Inside the wearer's shoe, the heel of our prosthetic foot ends in a bare aluminium edge that would cut the shoe's lining. Design a cover for it.

The heel is a half circle of 29 mm radius in plan. Measured up from the floor, the aluminium there runs from 12 to 17 mm. Under it lies a foam pad of the same outline, which gives about 4 mm at each heel strike and must stay free to do so. The top face is flat near the edge; keep to its outermost 3 mm, as other parts move above it further in.

The cover carries no load from walking, only rubbing and the push of a shoehorn. It stays on for the life of the foot. One for each leg, five legs a year.

A half ring that hooks over the edge is enough. PA12 is smooth against cloth and tough, and sintering suits a curved piece needed five times a year.

The inside radius is 29.2 mm, so there is 0.2 mm for adhesive round the plate. The wall is 3.3 mm thick, out to a radius of 32.5.

It starts at 12 mm above the floor, level with the plate's underside, and so leaves the foam free to squash and bulge. It ends at 21 mm. Above the plate a lip reaches inward to a radius of 27.5, which overlaps the top face by 1.5 mm. The lip sets the height in bonding and takes the shoe's downward drag as the foot is pulled out, so the glue isn't sheared then.

The upper edges are rounded by 1.2 mm, because the lining rubs on them. It also rubs on the lower outer edge, which stands 3.5 mm out from the foam, and on the outer edges of the two ends, which stand as far out from the plate's sides; these lead as the foot goes into the shoe. Left square, they would scrape the lining, so they are rounded by 1.2 mm too. Only the edges against the plate and the foam stay square. The section is the same all the way round the half circle, but for the last 1.2 mm at each end.

The model, in build123d:

```python
"""Heel cap."""

from build123d import *

TREAD_T = 2
PLATE_W = 58
HEEL_PAD_T = 10
HEEL_SHELF = 17
HEEL_CAP_H = 21
HEEL_CAP_T = 3.5

half, hem = PLATE_W / 2, TREAD_T + HEEL_PAD_T
with BuildPart() as cap:
    with BuildSketch(Plane.XZ):
        Polygon((half + 0.2, hem), (half + HEEL_CAP_T, hem), (half + HEEL_CAP_T, HEEL_CAP_H), (half - 1.5, HEEL_CAP_H), (half - 1.5, HEEL_SHELF), (half + 0.2, HEEL_SHELF), align=None)
    revolve(revolution_arc=180)
    # the lining can rub on all edges but those against the plate and the foam
    rubbed = [edge for edge in cap.edges() if any(abs(v.X) > half + 1 or v.Z > HEEL_SHELF + 1 for v in edge.vertices())]
    fillet(rubbed, 1.2)

result = cap.part
```
